Contact under a floor robot's nose, through which a dock charges it.
- Datum: the pad's centre, z 0 at the underside of a plastic carrier, z up.
- The carrier is moulded round the part. Its floor is 1.8 mm thick, and above it is an open well 19 mm square.
- From below, a sprung contact with a nose 8 mm wide presses with 1.5 N. The robot parks within 3 mm to either side.
- From above, an insulated receptacle for a 2.8 x 0.5 mm tab is pushed on. It takes 7 mm of tab, and its centre must lie between 6 and 8 mm from the datum.
- Pushing it on must not press the contact out of the carrier.
- 20 V, 0.6 A. Wet floors and daily rubbing.
- 400,000 a year.

One strip of 0.5 mm brass does both jobs, because the plug-on receptacle asks for a tab of just that thickness. No solder joint or rivet is needed.

The face is 15 mm square. An 8 mm nose that strays 3 mm stays within its outline. It stands 0.5 mm below the carrier, so the dock's contact meets metal first.

Two legs, 2.8 mm wide, fold up from opposite edges and pass through the carrier's floor. Above the floor each widens to a 5 mm shoulder. The face takes the dock's push from below, and the shoulders take the push of the receptacle from above. One leg ends there; the other runs on 7 mm as the tab, 7.25 mm off centre. Notches beside the legs let them bend up within the square outline.

On a tab with a square tip and no detent, the receptacle would start hard and only friction would keep it on. So the tip is bevelled all round over its last 0.5 mm, which thins it to 0.29 mm, and the receptacle latches in a detent hole of 1.2 mm, 1.5 mm from the tip.

It is cut, coined at the tab's tip and bent in a strip die, then nickel plated against wet floors and wear.

The part in OpenSCAD (millimetres):

```openscad
// Charging pad. Two legs with shoulders lock it in its carrier; the one at +x ends in the tab for the lead.
// Here z 0 is the room's floor: the carrier's underside, the brief's z 0, lies at z 10.

$fn = 96;
eps = 0.01;

UNDER_Z = 10;  // the carrier's underside, above the room's floor
PAD_W = 15;
PAD_T = 0.5;
// width and length of the tab, for the 2.8 x 0.5 size of DIN 46244
PAD_TAB = [2.8, 7];
PAD_SHOULDER = [5, 0.8];
TAB_BEVEL = [0.5, 12];    // the bevel's length and slope in degrees
TAB_DETENT = [1.2, 1.5];  // the hole's diameter and its distance from the tip
CARRIER_FLOOR = 11.8;

// Heights of the pad's face, its shoulders' top and its tab's tip
face = UNDER_Z - PAD_T;
shoulder = CARRIER_FLOOR + PAD_SHOULDER[1];
tip = shoulder + PAD_TAB[1];

w = PAD_TAB[0];
x = (PAD_W - PAD_T) / 2;
bend = 1.5 * PAD_T;  // radius of the strip's middle line

module base() {
    difference() {
        translate([0, 0, face])
            linear_extrude(PAD_T)
                offset(r = 1) square(PAD_W - 2, center = true);
        for (side = [-1, 1])
            translate([side * x, 0, face + PAD_T / 2])
                cube([2.2, w + 1.2, PAD_T + 2 * eps], center = true);
    }
}

// A trough with corners of radius r about the centres of the strip's bends.
module trough(r, top) {
    hull() {
        for (side = [-1, 1])
            translate([side * (x - bend), face + PAD_T / 2 + bend]) circle(r);
        translate([-(x - bend) - r, top - eps])
            square([2 * (x - bend + r), eps]);
    }
}

// The strip across the pad, bent up into both legs, which end inside the shoulders.
module strip() {
    top = shoulder - PAD_SHOULDER[1] / 2;
    rotate([90, 0, 0])
        linear_extrude(w, center = true)
            difference() {
                trough(bend + PAD_T / 2, top);
                trough(bend - PAD_T / 2, top + 1);
            }
}

module shoulders() {
    for (side = [-1, 1])
        translate([side * x, 0, CARRIER_FLOOR])
            linear_extrude(PAD_SHOULDER[1])
                square([PAD_T, PAD_SHOULDER[0]], center = true);
}

// the tab with its bevelled tip
module tab() {
    inset = TAB_BEVEL[0] * tan(TAB_BEVEL[1]);
    hull() {
        translate([x, 0, CARRIER_FLOOR + eps])
            linear_extrude(eps)
                square([PAD_T, w], center = true);
        translate([x, 0, tip - TAB_BEVEL[0]])
            linear_extrude(TAB_BEVEL[0], scale = [1 - 2 * inset / PAD_T, 1 - 2 * inset / w])
                square([PAD_T, w], center = true);
    }
}

difference() {
    union() {
        base();
        strip();
        shoulders();
        tab();
    }
    // the hole in which the receptacle latches
    translate([x, 0, tip - TAB_DETENT[1]])
        rotate([0, 90, 0])
            cylinder(d = TAB_DETENT[0], h = 2 * PAD_T, center = true);
}
```
